- This plate joins a robot's rotating upper half to its central column. Datum: column axis and the plate's underside; front is −y.
- Below: a flange, 140 across, with an 80 mm spigot 4 mm high and eight M6 threads on a 120 mm circle, the first at 22.5°.
- Above: four 20 mm square posts with M6 end threads, radius 222.3, at −18, 54, 126 and 198°. Each front post presses with up to 1,600 N when the loaded robot is about to tip over a corner.
- Two scanner mounts: M6 screws from above at (±97.5, −190) and (±97.5, −118).
- Three lifting handles with M5 threads, feet 100 apart, radius 200, at 18, 90 and 162°.
- An inductive sensor of 4 mm range, its face 8 mm below the underside at radius 222.3, must see one mark per turn.
- The belt drive lies below too: its idler bolts reach to 1.7 mm under the plate at radius 114 to 137, its pulley screws to 5.3 mm at radius 183 to 191.
- Labs will want to mount other structures.
- A fixed cover limits the radius to 244. Yearly need: 25.

Bending at the flange's edge sets the thickness. A front post stands 152 mm outside it, and a strip 88 mm wide serves each post: 1,600 × 152 / (88 × 10² / 6) = 166 MPa in 10 mm plate. 6061-T6 yields at about 275 MPa.

The outline is a laser-cut disc of radius 241.5. The spigot's bore and all holes are then worked from below in one holding, so the posts are true to the column.

The sensor's mark costs nothing. Three posts and all the handles have countersunk screws, flush with the underside and out of the sensor's range. The first post has an ordinary M6 cap screw, whose head stands 6 mm proud and passes 2 mm from the sensor.

The scanner's threads are cut in the plate itself, so its mounts come off from above. For other structures there are eight spare M5 threads at radius 228 and four spare M6 clearance holes. Screws in the M5 threads must end within the plate, or the sensor may see them too.

All four clearance holes are countersunk from below, 13.4 mm across like those of the three posts, so that M6 countersunk screws lie flush. Plain holes would need a head or nut below, and as the plate turns, a 6 mm cap head would run into the idler bolts by 4.3 mm from the hole at radius 123, and into the pulley screws by 0.7 mm from the two at radius 185.

The model, in CadQuery:

```python
"""Turning plate."""

import math
import cadquery as cq


def polar(r, degrees):
    return r * math.cos(math.radians(degrees)), r * math.sin(math.radians(degrees))


def swung(point, degrees):
    c, s = polar(1, degrees)
    return point[0] * c - point[1] * s, point[0] * s + point[1] * c


def circle_of(r, count, first=0):
    return [polar(r, first + 360 / count * k) for k in range(count)]


def grid(xs, ys):
    return [(x, y) for x in xs for y in ys]


def both(v, about=0):
    return about - v, about + v


CLEARANCE = {3: 3.4, 4: 4.5, 5: 5.5, 6: 6.6}  # ISO 273, medium
SINK = 2.24  # head of an ISO 10642 screw, in diameters
EDGE = 0.5  # lead-in chamfer
TURN_T = 10
TURN_R = 241.5
TURN_SPIGOT_D, TURN_SCREWS = 80, circle_of(60, 8, 22.5)
WAIST_R = 234
WAIST_T = 1.5
WAIST_POST_W = 20
WAIST_POST_ANGLES = [-90 + 72 * k for k in (1, 2, 3, 4)]  # none stands in the laser's field
WAIST_POST_R = math.sqrt((WAIST_R - WAIST_T) ** 2 - (WAIST_POST_W / 2) ** 2) - WAIST_POST_W / 2
WAIST_POSTS = [polar(WAIST_POST_R, a) for a in WAIST_POST_ANGLES]
TURN_RIM_HOLES, TURN_SPARE_HOLES = circle_of(228, 8), grid([0], (-123, -155)) + [polar(185, a) for a in (120, 150)]  # for other superstructures
HANDLE_SPAN = 100
HANDLE_R = 200
HANDLE_ANGLES = (18, 90, 162)
LASER = (155, 156, 185)
LASER_BLOCK, LASER_BLOCK_Y = (30, 90, 45), -154
LASER_BLOCK_X = (LASER[0] + LASER_BLOCK[0]) / 2
LASER_BOLTS = grid([5], both(36))

HANDLE_FEET = [swung((HANDLE_R, y), a) for a in HANDLE_ANGLES for y in both(HANDLE_SPAN / 2)]
LASER_HOLES = [(s * (LASER_BLOCK_X + x), LASER_BLOCK_Y + y) for s in (-1, 1) for x, y in LASER_BOLTS]

# drawn with the worked face up, then mirrored so that it looks down
result = (
    cq.Workplane("XY")
    .circle(TURN_R)
    .circle(TURN_SPIGOT_D / 2)  # column spigot
    .extrude(-TURN_T)
    .faces(">Z")
    .edges(cq.selectors.RadiusNthSelector(0))
    .chamfer(EDGE)
    # column flange and index mark: only the first waist post's screw stands proud
    .pushPoints(TURN_SCREWS + WAIST_POSTS[:1])
    .hole(CLEARANCE[6])
    # waist posts and spare
    .pushPoints(WAIST_POSTS[1:] + TURN_SPARE_HOLES)
    .cskHole(CLEARANCE[6], SINK * 6, 90)
    # handles
    .pushPoints(HANDLE_FEET)
    .cskHole(CLEARANCE[5], SINK * 5, 90)
    # laser blocks, tapped M6
    .pushPoints(LASER_HOLES)
    .hole(6)
    # spare, round the rim, tapped M5
    .pushPoints(TURN_RIM_HOLES)
    .hole(5)
    .mirror("XY")
)
```
